On the left shoulder of a toy robot sits a two-piece armour shell that moves with the arm. You have the front half; 100,000 are needed a year.

Datum: the point where the shoulder axis crosses the chest's side, x outward, z up. The axis rises 11° toward the outside, and the chest's face is square to it. The seam with the back half is the upright plane through the axis.

- Arm journal: 8 mm round, cemented into both halves.
- Back half: pins of 1.6 mm, 2 mm long, at (20.1, −7.4) and (4.7, 10.0).
- Upper arm: leaves through the underside, leaning back 17° from your upright. In front of the seam it needs a way 4.6 mm deep, from x 4.6 to 17.6 at the hem, up to z −6.4.

The shell must not rub on the chest when the arm turns. A child may pull on the armour with 70 N, half of it on your piece. Styling wants a bulky, panelled shoulder with a raised crest.

As a visible shell that is cemented in place, it is moulded in ABS with 1.5 mm walls. The seam lies in the shoulder axis, so the seat for the journal is a half circle and the piece leaves its mould straight forward.

The inner face follows the slant of the chest with a 0.3 mm gap, which stays the same as the arm turns because the face is square to the axis. The seat is 8.1 mm, leaving 0.05 mm for cement. It is about as long as the wall is thick, so half the pull puts 35/(π × 4 × 1.5) = 1.9 MPa on the joint.

Two bosses with sockets take the other half's pins and line up the seam. An opening from the hem upward lets the leaning arm through.

The crest stands on top with four louvres 0.5 mm deep. Panel lines are cut 0.35 mm into the skin, so most of the wall remains behind them.

A solid crest would be about 4 mm thick, and behind sockets of 2.4 mm, which is all the pins need, the bosses would be solid too, 3.6 mm thick at the skin; on 1.5 mm walls both would leave sink marks on the visible front. So the crest is hollowed from the seam to 1.5 mm walls, of which 1 mm remains behind the louvres. Both sockets run on to 1.55 mm under the skin, which leaves the bosses a wall of 0.9 mm at the seam and 1.0 mm at the skin. They taper by 0.25° a side to leave the mould, and are still over 1.63 mm wide where the 1.6 mm pins end.

The part in build123d (millimetres):

```python
"""Armour front left, drawn upright, though its hem stands 17° forward when the arm hangs: x outward from the robot's middle, y to the back, z up from the floor.
The brief's datum lies at (26.3, 0, 160)."""

import functools
import itertools
import math
from build123d import *

WALL = 1.5
END_DRAFT = 2.0
LINE_DEPTH = 0.35
SHOULDER_X, SHOULDER_Z, SHOULDER_TILT = 26.3, 160, 11
RIB_DRAFT = 0.7
LEAD_IN = 0.3
DOWEL_BOSS, DOWEL_D, DOWEL_L = 3.4, 1.6, 2
SOCKET_DRAFT = 0.25  # so slight that the pins still enter
GLUE = 0.05
SHOULDER_RING = (8, 1)
FRONT, BACK = 1, -1  # sides of Plane.XZ


def tan(degrees):
    return math.tan(math.radians(degrees))


def flipped(points):
    """The same corners on the other side of the centre line."""
    return [(-p[0], *p[1:]) for p in reversed(points)]


def both(points):
    """A symmetric line of corners from its half."""
    return flipped([p for p in points if p[0]]) + list(points)


def beside(points, by, closed):
    """Corners moved square to their edges, to the right of the way they run."""
    flat, moved = [Vector(*p[:2]) for p in points], []
    for k, here in enumerate(flat):
        ways = [(b - a).normalized() for a, b in ((flat[k - 1], here), (here, flat[(k + 1) % len(flat)]))]
        if not closed and k in (0, len(flat) - 1):
            ways = [ways[k == 0]] * 2
        mitre = (ways[0] + ways[1]) / (1 + ways[0].dot(ways[1]))
        moved.append((here.X + by * mitre.Y, here.Y - by * mitre.X, ways[0].cross(ways[1]).Z))
    return moved


def grown(outline, by):
    """An outline of corners (u, v, radius), larger all round."""
    turn = math.copysign(1, sum(a[0] * b[1] - a[1] * b[0] for a, b in zip(outline, [*outline[1:], outline[0]])))
    return [(u, v, max(p[2] + by * math.copysign(1, bend * turn), 0.1) if p[2:] and p[2] else 0) for p, (u, v, bend) in zip(outline, beside(outline, by * turn, True))]


def stroke(line, width):
    """The outline of a band along a line of corners."""
    return [p[:2] for p in beside(line, width / 2, False) + beside(line, -width / 2, False)[::-1]]


def slot(a, b, width):
    """The outline of a round-ended slot from a to b."""
    return [(*p, 0.45 * width) for p in stroke([a, b], width)]


def wire(outline, height=0):
    """A closed wire through corners (u, v, radius)."""
    at, runs = [Vector(p[0], p[1], height) for p in outline], []
    for k, p in enumerate(outline):
        if p[2:] and p[2]:
            a, b = (at[k - 1] - at[k]).normalized(), (at[(k + 1) % len(at)] - at[k]).normalized()
            half = math.radians(a.get_angle(b) / 2)
            runs.append([at[k] + a * (p[2] / math.tan(half)), at[k] + (a + b).normalized() * (p[2] / math.sin(half) - p[2]), at[k] + b * (p[2] / math.tan(half))])
        else:
            runs.append([at[k]])
    edges = []
    for run, after in zip(runs, runs[1:] + runs[:1]):
        if len(run) == 3:
            edges.append(Edge.make_three_point_arc(*run))
        edges.append(Edge.make_line(run[-1], after[0]))
    return Wire(edges)


def prism(plane, outline, start, end, draft=0.0):
    """An outline extruded along the plane's normal; with draft it narrows toward the end."""
    if not draft:
        return plane * Solid.extrude(Face(wire(outline, start)), (0, 0, end - start))
    return plane * Solid.make_loft([wire(outline, start), wire(grown(outline, -abs(end - start) * tan(draft)), end)], ruled=True)


def peg(plane, at, diameter, start, end, draft=0.0):
    """A round boss or hole along the plane's normal; with draft it narrows toward the end."""
    base = Plane(plane.from_local_coords((*at, start)), x_dir=plane.x_dir, z_dir=plane.z_dir * math.copysign(1, end - start))
    length = abs(end - start)
    return Solid.make_cone(diameter / 2, diameter / 2 - length * tan(draft), length, base) if draft else Solid.make_cylinder(diameter / 2, length, base)


def bore(plane, at, diameter, mouth, end, draft=0.0):
    """The cutter of a hole with a lead-in at its mouth."""
    radius, way = diameter / 2, math.copysign(1, end - mouth)
    return turned(plane, at, [(0, mouth - way * 0.2), (radius + LEAD_IN, mouth - way * 0.2), (radius + LEAD_IN, mouth), (radius, mouth + way * LEAD_IN), (radius - abs(end - mouth) * tan(draft), end), (0, end)])


def stud(plane, at, diameter, root, tip, draft=0.0):
    """A pin with a lead-in at its tip."""
    radius, way = diameter / 2, math.copysign(1, tip - root)
    return turned(plane, at, [(0, root), (radius + abs(tip - root) * tan(draft), root), (radius, tip - way * LEAD_IN), (radius - LEAD_IN, tip), (0, tip)])


def turned(plane, at, profile):
    """A profile of (radius, height) revolved about the plane's normal."""
    face = Face(Wire.make_polygon([(0, r, h) for r, h in profile]))
    return plane * Pos(*at) * Solid.revolve(face, 360, Axis.Z)


def spans(lengths, blends, closed):
    """Straights and blends along a line of corners, as lists of (corner, next corner, share of the way)."""
    count, ends, out = len(blends), [], []
    for k, length in enumerate(lengths):
        a, b = blends[k] / length, blends[(k + 1) % count] / length
        ends.append((a / (a + b),) * 2 if a + b > 0.8 else (a, 1 - b))
    for k, (a, b) in enumerate(ends):
        n = (k + 1) % count
        if b > a:
            out.append([(k, n, a), (k, n, b)])
        if blends[n] and (closed or n < count - 1):
            out.append([(k, n, b), (k, n, 1), (n, (n + 1) % count, ends[n][0])])
    return out


def levelled(ring):
    """A section's corners laid into their mean plane, so that it can close the body."""
    centre = sum(ring, Vector()) / len(ring)
    normal = sum(((a - centre).cross(b - centre) for a, b in zip(ring, ring[1:] + ring[:1])), Vector()).normalized()
    return [p - normal * (p - centre).dot(normal) if abs(normal.Z) > 0.7 else p - Vector(0, (p - centre).dot(normal) / normal.Y, 0) for p in ring], normal


def sunk(net, depth, closed):
    """A net of sections moved inward by depth, for the inside of a wall."""
    rows, columns = len(net), len(net[0])
    way = math.copysign(1, levelled(net[rows // 2])[1].dot(sum(net[-1], Vector()) - sum(net[0], Vector())))
    caps = {0: levelled(net[0])[1] * way, rows - 1: levelled(net[-1])[1] * -way}
    moved = [[] for _ in net]
    for i, j in itertools.product(range(rows), range(columns)):
        along = [(net[i + s][j] - net[i][j]) * s for s in (-1, 1) if 0 <= i + s < rows]
        across = [(net[i][(j + s) % columns] - net[i][j]) * s for s in (-1, 1) if closed or 0 <= j + s < columns]
        normals = [a.cross(b).normalized() * way for a in along for b in across] + ([caps[i]] * 2 if i in caps else [])
        normals = [(n.X, n.Y, n.Z * (closed or 0 < j < columns - 1)) for n in normals]
        shift = (0, 0, 0)
        for _ in range(12):
            lack = [(depth - sum(a * b for a, b in zip(n, shift))) / len(normals) for n in normals]
            shift = [s + sum(f * n[k] for f, n in zip(lack, normals)) for k, s in enumerate(shift)]
        moved[i].append(net[i][j] + Vector(*shift))
    return moved


def blend_loft(net, row_blends, corner_blends, depth=0.0, closed=False, place=lambda p: p):
    """A loft through sections of corners, straight from corner to corner, with every crease blended over its given length.
    Open sections begin and end on the parting plane. With depth: the same body, that far under the skin."""
    columns = len(net[0])
    steps = [sum((b - a).length for a, b in zip(*pair)) / columns for pair in zip(net, net[1:])]
    sides = [sum((ring[(j + 1) % columns] - ring[j]).length for ring in net) / len(net) for j in range(columns - (not closed))]
    net = [levelled(net[0])[0], *net[1:-1], levelled(net[-1])[0]]
    if depth:
        net = sunk(net, depth, closed)
        if not closed:
            past = min(p.Z for ring in net for p in ring[1:-1] + [Vector()]) - 0.4 - depth / 2
            net = [[Vector(p.X, p.Y, past) if j in (0, columns - 1) else p for j, p in enumerate(ring)] for ring in net]
        net = [levelled(net[0])[0], *net[1:-1], levelled(net[-1])[0]]
    net = [[place(p) for p in ring] for ring in net]
    along, across = (spans(lengths, [b * (b > depth) for b in blends], shut) for lengths, blends, shut in ((steps, row_blends, False), (sides, corner_blends, closed)))

    def point(row, column):
        (i, k, s), (j, n, t) = row, column
        return (net[i][j] * (1 - t) + net[i][n] * t) * (1 - s) + (net[k][j] * (1 - t) + net[k][n] * t) * s

    def curve(points):
        return Edge.make_line(*points) if len(points) == 2 else Edge.make_bezier(*points)

    faces = [Face.make_bezier_surface([[point(r, c) for c in strip] for r in band]) for band in along for strip in across]
    rim, chords = (across[0][0], across[-1][-1]), []
    for row in (along[0][0], along[-1][-1]):
        chords += [] if closed else [curve([point(row, c) for c in rim])]
        faces.append(Face(Wire([curve([point(row, c) for c in strip]) for strip in across] + chords[-1:])))
    if not closed:
        faces.append(Face(Wire([curve([point(r, c) for r in band]) for band in along for c in rim] + chords)))
    return Solid(Shell(faces))


class Skin:
    """The outer form of one half shell. A row is (height, blend, corner, ...), and a corner is (across, out from the parting) or
    (across, out, its own height). The parting lies at seam + lean x height along the plane's normal."""

    def __init__(self, plane, side, corner_blends, rows, symmetric=False, seam=0.0, lean=0.0):
        self.plane, self.side, self.seam, self.lean = plane, side, seam, lean
        self.corner_blends = corner_blends[:0:-1] + corner_blends if symmetric else corner_blends
        self.row_blends = [row[1] for row in rows]
        ends = {0: tan(END_DRAFT), len(rows) - 1: -tan(END_DRAFT)}
        self.net = [[Vector(c[0], c[2] if c[2:] else row[0] + ends.get(k, 0) * c[1], c[1]) for c in (both(row[2:]) if symmetric else row[2:])] for k, row in enumerate(rows)]

    def parting(self, height):
        return self.seam + self.lean * height

    @functools.cache
    def body(self, depth=0.0):
        """The half as a solid, or what lies more than depth under its surface."""
        origin, x, y, z = self.plane.origin, self.plane.x_dir, self.plane.y_dir, self.plane.z_dir
        return blend_loft(self.net, self.row_blends, self.corner_blends, depth, place=lambda p: origin + x * p.X + y * p.Y + z * (self.parting(p.Y) + self.side * p.Z))

    def out(self, at, height):
        """The place along the plane's normal that lies height beyond the parting."""
        return self.parting(at[1]) + self.side * height

    def punch(self, outline, start=-3.0, draft=0.0):
        """An outline carried along the pull, from start beyond the parting out through the skin; with draft it widens."""
        middle = (0, sum(p[1] for p in outline) / len(outline))
        return prism(self.plane, outline, self.out(middle, start), self.out(middle, start + 32), -draft)

    def engraving(self, outlines, depth=LINE_DEPTH):
        """The cutter that sinks these outlines into the skin."""
        return fused([self.punch(outline) for outline in outlines]).cut(self.body(depth))

    def within(self, *solids):
        """Bosses and ribs, ended inside the wall."""
        return common(fused(solids), self.body(WALL / 2))

    def post(self, at, diameter, start=0.0):
        return peg(self.plane, at, diameter, self.out(at, start), self.out(at, start + 30), -RIB_DRAFT)

    def rib(self, outline, start=0.0):
        return self.punch(outline, start, RIB_DRAFT)

    def hole(self, at, diameter, start, end):
        return peg(self.plane, at, diameter, self.out(at, start), self.out(at, end))


def fused(solids):
    return solids[0].fuse(*solids[1:]) if solids[1:] else solids[0]


def common(a, b):
    return Part((a & b).solids())


def shoulder_face(z, gap=0.0):
    """x of the slanted face on which the arm turns."""
    return SHOULDER_X + gap - (z - SHOULDER_Z) * tan(SHOULDER_TILT)


ARM_GAP = 0.3


def armour(side, deep, rise):
    """deep: how much fuller this half is; rise: how fast its lower edge climbs from the seam."""
    def inner(z, *depths):
        return [(shoulder_face(z, ARM_GAP + step), out + deep * bool(out), z) for step, out in zip((0, 0.3, 1.9), (0, *depths))]
    hem = [(29.5, 0), (30, 6.4 + 2.2 * deep), (31.5, 7.2 + 2.3 * deep), (43.6, 6.2 + 2.4 * deep), (46.4, 3.4), (47, 0)]
    return Skin(Plane.XZ, side, [0, 0.8, 0.8, 1, 4, 0], [
        (142, 0, *((x, out, 142 + 0.33 * (47 - x) + rise * out) for x, out in hem)),
        (147, 0.7, *inner(151.2 + deep, 9, 10.2), (46 - deep, 10.4 + deep / 2, 147.4 + 1.4 * deep), (50.6, 4.6, 147 + deep), (51.5, 0)),
        (155, 5, *inner(156, 9.2, 10.8), (43.4, 10.9 + deep / 2), (49.8, 4.9), (50.8, 0)),
        (163.6, 5, *inner(163.6, 9, 10.9), (37.3, 10.9 + deep / 2), (45.4, 5.2), (46.9, 0)),
        (171.8, 4, *inner(171.8, 8.3, 9.6), (29.5, 9.5 + deep), (38.5, 5.2 + deep / 2), (40.5, 0)),
        (176.4, 0, *inner(176.4, 4, 5), (27.6, 5 + deep), (30, 3 + deep), (31, 0)),
    ])


ARMOUR = {FRONT: armour(FRONT, 0, 0.1), BACK: armour(BACK, 2, 0.34)}
CREST = {side: Skin(Plane.XZ, side, [0, 0.6, 0.8, 0], [
    (163, 0, (35, 0), (35.3, deep + 0.3), (43.4, deep), (44.4, 0)),
    (172.6, 1, (26, 0), (26.6, deep + 0.6), (41.4, deep), (42.4, 0)),
    (179.2, 0, (29.4, 0), (30, deep - 0.6), (32.6, deep - 0.6), (33.6, 0)),
]) for side, deep in ((FRONT, 4.6), (BACK, 5.6))}


def dowels(skin, spots):
    """Bosses with pins on a back half, and with sockets on a front half."""
    bosses = skin.within(*(skin.post(at, DOWEL_BOSS) for at in spots))
    if skin.side == BACK:
        return fused([bosses, *(stud(skin.plane, at, DOWEL_D, skin.out(at, 0.5), skin.out(at, -DOWEL_L)) for at in spots)])
    # the sockets run on to the wall, so that no solid pillar marks the skin; they end just short of its inner face, to keep the two surfaces apart
    return bosses.cut(*(common(bore(skin.plane, at, DOWEL_D + GLUE, skin.out(at, 0), skin.out(at, 20), SOCKET_DRAFT), skin.body(WALL + 0.05)) for at in spots))


STUB_D = SHOULDER_RING[0]


def shoulder_plane(side=1):
    return Plane((side * SHOULDER_X, 0, SHOULDER_Z), x_dir=(0, side, 0), z_dir=(side, 0, tan(SHOULDER_TILT)))


def armour_openings(side, by=0.0):
    """The seat on the shoulder journal, and the hole in the hem for the upper arm."""
    reach = {FRONT: 4.6, BACK: 10.1}[side]
    return [peg(shoulder_plane(), (0, 0), STUB_D + 2 * GLUE + by, -1, 3),
            prism(Plane.XZ, grown([(30.9, 139), (43.9, 139), (43.7, 147), (42.6, 153.6), (30.2, 153.6), (30.9, 148)], by / 2), -side, side * (reach + by / 2), RIB_DRAFT)]


@functools.cache
def armour_half(side):
    skin, crest = ARMOUR[side], CREST[side]
    marks = [stroke([(25.6, 167), (35.2, 161.7), (38.3, 153.4), (43.6, 149.9)], 1.5), slot((30, 159), (30.7, 153.3), 1.1), slot((32.7, 158.3), (33.4, 152.6), 1.1),
             slot((42.2, 162.3), (54, 162.3), 1.1), slot((44, 159.1), (54, 159.1), 1.1)]
    louvres = [[(x, z), (x + 1.7, z - 1.2), (x + 1.4, z - 3.3), (x - 0.4, z - 2)] for x, z in ((31.4, 177.8), (33.5, 176.3), (35.6, 174.8), (37.7, 173.3))]
    with BuildPart() as shell:
        add(skin.body())
        add(skin.engraving(marks), mode=Mode.SUBTRACT)
        add(crest.body().cut(crest.engraving(louvres, 0.5)) if side == FRONT else crest.body())
        add(skin.body(WALL), mode=Mode.SUBTRACT)
        add(crest.body(WALL), mode=Mode.SUBTRACT)  # hollows the crest from the seam, into the shell's own room
        add(dowels(skin, [(46.4, 152.6), (31, 170)]))
        add(armour_openings(side), mode=Mode.SUBTRACT)
    return shell.part


result = armour_half(FRONT)
```
